Each side of a prosthetic hand's wrist turns on one of these. It joins the forearm shell's ear to the palm's ear, and a cap outside keeps it in.

Distances run outward from the forearm ear's inner face, which is toward the skin.
- Forearm ear: 0 to 5.0 mm. Bore 8.2 mm with a flat 2.3 mm from the axis, widened to 11.2 mm over the first 1.0 mm
- Palm ear, which turns: 5.3 to 10.1 mm, bore 8.3 mm
- Cap: 10.4 to 16.2 mm. Its opening is 7.5 mm wide from 2.3 mm below the axis to 1.6 mm above, and 4.0 mm wide from there to 4.1 mm; it ends in a ledge at 14.9 mm, with a 10 mm round recess beyond
- Load: up to 75 N across the axis from the palm ear; 54° of swing
- Nothing may stand proud on the skin side, and no tools go in there
- 80 a year

Only the forearm ear can hold this pin square, so I use its full 5 mm: an 8 mm shank and an 11 × 1 mm flush head, both a push fit. The palm's load acts 5.2 mm from the seat's middle. On a width of 6.7 mm at the flat, 75 N peaks at about 16 MPa, which PLA carries.

A flat 2.2 mm from the axis keys the pin and is also the face it prints on. Printed solid and lying down, its layers run along its length.

The end is split in three. A core 3.8 mm wide keeps the shank's full height into the cap. Beside it stand two leaves, 0.9 mm thick and 6.3 mm long to the barb, sunk by 0.4 mm so that they don't rub. Their square barbs catch the ledge by 0.35 mm, at a strain of 3 × 0.9 × 0.35 / (2 × 6.3²) = 1.2 %. The tip ends level with the cap's outer face.

The part in CadQuery (millimetres):

```python
"""Wrist pin. Its wide, thin head lies flush in the forearm ear, on the skin side.

The origin is under the head, 1 mm outward of the ear's inner face; outward is -y.
"""

import cadquery as cq

RUN_PLAY = 0.3
PUSH_PLAY = 0.2
PIN_D, WRIST_PIN_D = 6, 8
PIN_FLAT = {PIN_D: 2, WRIST_PIN_D: 2.2}  # from the axis to the flat that keys a pin and lies on the printer's bed
LEAF_L, LEAF_T, LEAF_TOP, LEAF_SUNK, SLIT_W = 6.3, 0.9, 1.4, 0.4, 0.8  # going in, a leaf strains 1.2 % and its tip takes 0.45 of the slit
BARB_H = 0.5
BARB_LAND = 0.4
BARB_L = 1.3
GAUNTLET_EAR_Y = 31.7
PALM_EAR_T = 4.8
PALM_EAR_Y = GAUNTLET_EAR_Y + RUN_PLAY
CAP_T = 5.8
CAP_FLOOR = CAP_T - BARB_L  # under the barbs
CAP_Y = PALM_EAR_Y + PALM_EAR_T + RUN_PLAY
WRIST_HEAD_D, WRIST_HEAD_T = 11, 1  # shank and head are both a push fit, so the ear's whole 5 mm hold the pin square
ARM_HALF = 26.7
WRIST_SEAT_Y = ARM_HALF + WRIST_HEAD_T


def across(y):
    """A workplane for side views (x, z) at that y; its normal points to -y."""
    return cq.Workplane("XZ", origin=(0, y, 0))


def pin_section(d, grow=0, head_d=None):
    """The D of a pin's shank, or of a round head on it, grown all round."""
    return (
        cq.Sketch()
        .circle((head_d or d) / 2 + grow)
        .push([(0, -PIN_FLAT[d] - grow - d / 2)])
        .rect(3 * d, d, mode="s")
        .reset()
    )


def core_half(d):
    return d / 2 - LEAF_SUNK - LEAF_T - SLIT_W


def snap_shank(d, barb_at):
    """Under the head is the origin; it points to -y. Core, leaves and barbs all stand on the flat on which it is printed.

    The journal has no taper: the core keeps its full height through the palm ear and into the cap, and the sunk leaves only hold the cap.
    """
    r, leaf, core = d / 2, d / 2 - LEAF_SUNK, core_half(d)
    root, barb, tip = LEAF_L - barb_at, -barb_at, -barb_at - BARB_L
    above_flat = cq.Workplane(origin=(0, 0, -PIN_FLAT[d])).box(
        3 * d, 4 * barb_at, d, centered=(True, True, False)
    )
    shank = (
        across(0)
        .circle(r)
        .extrude(barb_at)
        .union(across(barb).ellipse(leaf + BARB_H, r - PUSH_PLAY / 2).extrude(BARB_L))
        .intersect(above_flat)
    )
    # Sunk sides, the barbs' lead-in, and the slits
    sunk = (
        cq.Workplane()
        .polyline([(leaf, root), (leaf, barb), (r + 1, barb), (r + 1, root + 1 + LEAF_SUNK)])
        .close()
        .extrude(d, both=True)
    )
    lead_in = (
        cq.Workplane()
        .polyline([(leaf, tip), (leaf + 2 * BARB_H, tip), (leaf + 2 * BARB_H, tip + 2 * (BARB_L - BARB_LAND))])
        .close()
        .extrude(d, both=True)
    )
    slit = (
        cq.Workplane()
        .moveTo(core + SLIT_W / 2, tip)
        .slot2D(2 * (root - tip) + SLIT_W, SLIT_W, 90)
        .extrude(d, both=True)
    )
    for tool in (sunk, lead_in, slit):
        shank = shank.cut(tool).cut(tool.mirror("YZ"))
    # The leaves are lower than the core
    return shank.cut(
        cq.Workplane(origin=(0, root - 2 * LEAF_L, LEAF_TOP))
        .rarray(2 * core + r, 1, 2, 1)
        .box(r, 2 * LEAF_L, r, centered=(True, False, False))
    )


head = across(0).placeSketch(pin_section(WRIST_PIN_D, head_d=WRIST_HEAD_D)).extrude(-WRIST_HEAD_T)

result = snap_shank(WRIST_PIN_D, CAP_Y + CAP_FLOOR - WRIST_SEAT_Y).union(head)
```
